At the top front of a small teaching robot, a see-through plate holds the distance sensor's board and two light-sensing ears; 50 are made a year. Dimensions are in mm from the centre line and the nose. It is screwed to 4-40 columns at (±35, 18) and (±33.5, 42). The sensor's board, 60 × 40, takes M2 screws at (±27.5, 10) and (±27.5, 45). Each ear is a 3.2 thick plate with a neck 9.5 wide, entering from above at (±38.1, 26.3), and a heel 2 wide at the neck's inner end that must rest on something firm. The ears face 35° outward, lean 9° forward and tilt 14° outward in their own plane, and a barb must catch under the plate. Behind 58 mm, plugs on a lower board have to be reached from above.

I stop the plate at 52 mm, so the plugs behind stay open to the fingers. It is laser-cut from 3.2 mm clear acrylic, 80 mm wide, and its eight screw holes are drilled in a jig.

The ears set the rest of the shape. Their necks reach past the plate's straight sides, so a rounded lug, 17 × 10 mm and turned 35°, surrounds each one. A laser cuts only square to the sheet, and a square-cut slot would have to be loose to take a slanted neck. Each socket is therefore milled on an angle plate at the ear's own slant, 9.6 × 3.3 mm, which leaves an ear of exactly 3.2 mm 0.1 mm of play. Acrylic sheet strays further than that: at the 5 % usual for extruded sheet, an ear can be 3.36 mm thick and would not go in. The ears' sheet must therefore be measured first, and the socket milled 0.1 mm wider than its thickness in place of the 3.3 mm drawn.

A round cutter cannot leave sharp corners, so small reliefs at the socket's ends let the square neck seat. A shallow ledge at the inner end, milled at the same slant, gives the heel a square face to stand on.

The part in CadQuery (millimetres):

```python
"""Upper deck."""

from math import cos, radians, sin
import cadquery as cq

LEFT, RIGHT = 1, -1
SIDES = (LEFT, RIGHT)
UNC_HOLE = 3.2
M2_HOLE = 2.2
CHASSIS_TOP = 49
CORNER_R = 2
POST_X = 35
POST_FRONT = 18
POST_REAR = 113
POST_L = 25.4
POSTS = [(s * POST_X, y) for y in (POST_FRONT, POST_REAR) for s in SIDES]
HEX_LONG = 12.7
HEX_SHORT = 6.35
REAR_COLUMN = (33.5, 42)
COLUMNS = POSTS[:2] + [(s * REAR_COLUMN[0], REAR_COLUMN[1]) for s in SIDES]
DECK_W, DECK_R, LOWER_T, UPPER_T = 80, 3, 4.8, 3.2  # 3/16 and 1/8 in acrylic
UPPER_FRONT = 6.5
UPPER_REAR = 52
LOWER_Z = CHASSIS_TOP + POST_L
LOWER_TOP = LOWER_Z + LOWER_T
UPPER_Z = LOWER_TOP + 2 * HEX_LONG + HEX_SHORT
UPPER_TOP = UPPER_Z + UPPER_T
EAR_AT, EAR_TURN, EAR_NOD, EAR_TILT = (35.8, 23, 131.2), 35, 9, 14
EAR_SIZE = 26
EAR_T = UPPER_T
NECK_W, HEEL_W, LEDGE_DEPTH, EAR_PLAY, EAR_RELIEF_R, EAR_LUG = 9.5, 2, 0.2, 0.1, 0.8, (17, 10)
PERF_Y = 27.5
PERF_HOLES = (55, 35)


def grid_points(pitch_x, pitch_y, columns, rows, at=(0, 0)):
    return [(at[0] + (i - (columns - 1) / 2) * pitch_x, at[1] + (j - (rows - 1) / 2) * pitch_y) for i in range(columns) for j in range(rows)]


DECK_BOARD_HOLES = grid_points(*PERF_HOLES, 2, 2, (0, PERF_Y))


def turn(axis, angle):
    return cq.Location((0, 0, 0), axis, angle)


def ear_frame(side):
    """On the back of an ear plate, z toward its front."""
    x, y, z = EAR_AT
    return (
        cq.Location((side * x, y, z))
        * turn((0, 0, 1), side * EAR_TURN)
        * turn((1, 0, 0), 90 + EAR_NOD)
        * turn((0, 0, 1), -side * EAR_TILT)
    )


def ear_level(u, w, z):
    """How far up an ear plate the height z lies, u outward and w forward of its middle."""
    nod, tilt = radians(EAR_NOD), radians(EAR_TILT)
    return ((z - EAR_AT[2] + w * sin(nod)) / cos(nod) + u * sin(tilt)) / cos(tilt)


EAR_EDGE = EAR_SIZE / 2
EAR_LEDGE = ear_level(EAR_EDGE - NECK_W - HEEL_W, 0, UPPER_TOP) - LEDGE_DEPTH
EAR_SOCKET_SIZE = (NECK_W + EAR_PLAY, EAR_T + EAR_PLAY)


def ear_socket_frame(side):
    """In the middle of an ear's neck, level with its heel: x outward, z up the ear."""
    return (
        ear_frame(side)
        * cq.Location((side * (EAR_EDGE - NECK_W / 2), EAR_LEDGE, EAR_T / 2))
        * turn((1, 0, 0), -90)
        * turn((0, 0, 1), 90 - 90 * side)
    )


def upper_deck_blank():
    x, y, _ = ear_socket_frame(LEFT).toTuple()[0]
    plate = (
        cq.Workplane("XY")
        .box(DECK_W, UPPER_REAR - UPPER_FRONT, UPPER_T, centered=(True, False, False))
        .edges("|Z")
        .fillet(DECK_R)
        .translate((0, UPPER_FRONT, 0))
    )
    lug = (
        cq.Workplane("XY")
        .box(*EAR_LUG, UPPER_T, centered=(True, True, False))
        .edges("|Z")
        .fillet(CORNER_R)
        .rotate((0, 0, 0), (0, 0, 1), EAR_TURN)
        .translate((x, y, 0))
    )
    return plate.union(lug).union(lug.mirror("YZ"))


UPPER_HOLES = {UNC_HOLE: COLUMNS, M2_HOLE: DECK_BOARD_HOLES}

deck = upper_deck_blank()
for diameter, points in UPPER_HOLES.items():
    deck = deck.cut(cq.Workplane("XY").pushPoints(points).circle(diameter / 2).extrude(UPPER_T))

length, width = EAR_SOCKET_SIZE
ledge_length = length / 2 + HEEL_W + EAR_RELIEF_R

# the socket, with the cutter's reliefs beside its ends
socket_outline = (
    cq.Sketch()
    .rect(length, width)
    .rarray(length - 2 * EAR_RELIEF_R, width, 2, 2)
    .circle(EAR_RELIEF_R)
    .reset()
    .clean()
)
# the ledge for the heel
ledge_outline = (
    cq.Sketch()
    .push([(-ledge_length / 2, 0)])
    .rect(ledge_length, width)
    .reset()
    .vertices()
    .fillet(EAR_RELIEF_R)
    .reset()
)

for side in SIDES:
    socket = cq.Plane(cq.Location((0, 0, -UPPER_Z)) * ear_socket_frame(side))
    deck = deck.cut(cq.Workplane(socket).placeSketch(socket_outline).extrude(2 * UPPER_T, both=True))
    deck = deck.cut(cq.Workplane(socket).placeSketch(ledge_outline).extrude(UPPER_T))

result = deck
```
